- Soft end stop for a robot's drive wheel, which slides up and down on two vertical rods. One buffer sits round the foot of each rod.
- It lies on a flat steel flange. At ride height the aluminium wheel block hangs 23 mm above that flange, and it must stop after dropping 19 mm.
- Rod: 12 mm. In the block, a ball bearing 21 mm across surrounds it, flush with the block's underside.
- Whenever the robot is lifted, the block comes down with about 80 N on each buffer.
- Nearest wall: 15.5 mm from the rod's axis.
- Water, detergent and grit, and grease from the ball bearing.
- 4,000 a year.

The drop leaves 23 − 19 = 4 mm, so the stop is a flat ring 4 mm thick. A flat ring needs no mould: it is cut from nitrile rubber (NBR) sheet with a steel-rule die. Nitrile stands up to water, detergent and the bearing's grease. EPDM stands up to water and detergent, but not to the grease: most bearing grease is made with mineral oil, which swells and softens EPDM.

The bore is 12.4 mm, which clears the rod and still centres the ring. The outside is 26 mm. That is wider than the 21 mm bearing, so a band 2.5 mm wide meets the aluminium block, and the bearing does not take the whole blow. It also stays 2.5 mm clear of the wall.

Over the ring's 410 mm², 80 N is 0.2 MPa, a light load for rubber.

The model, in CadQuery:

```python
"""Buffer."""

import cadquery as cq

BUFFER_T = 4  # nitrile rubber sheet: the bearing's grease would swell EPDM
BUFFER_BORE = 12.4
BUFFER_D = 26

result = cq.Workplane("XY").circle(BUFFER_D / 2).circle(BUFFER_BORE / 2).extrude(BUFFER_T)
```
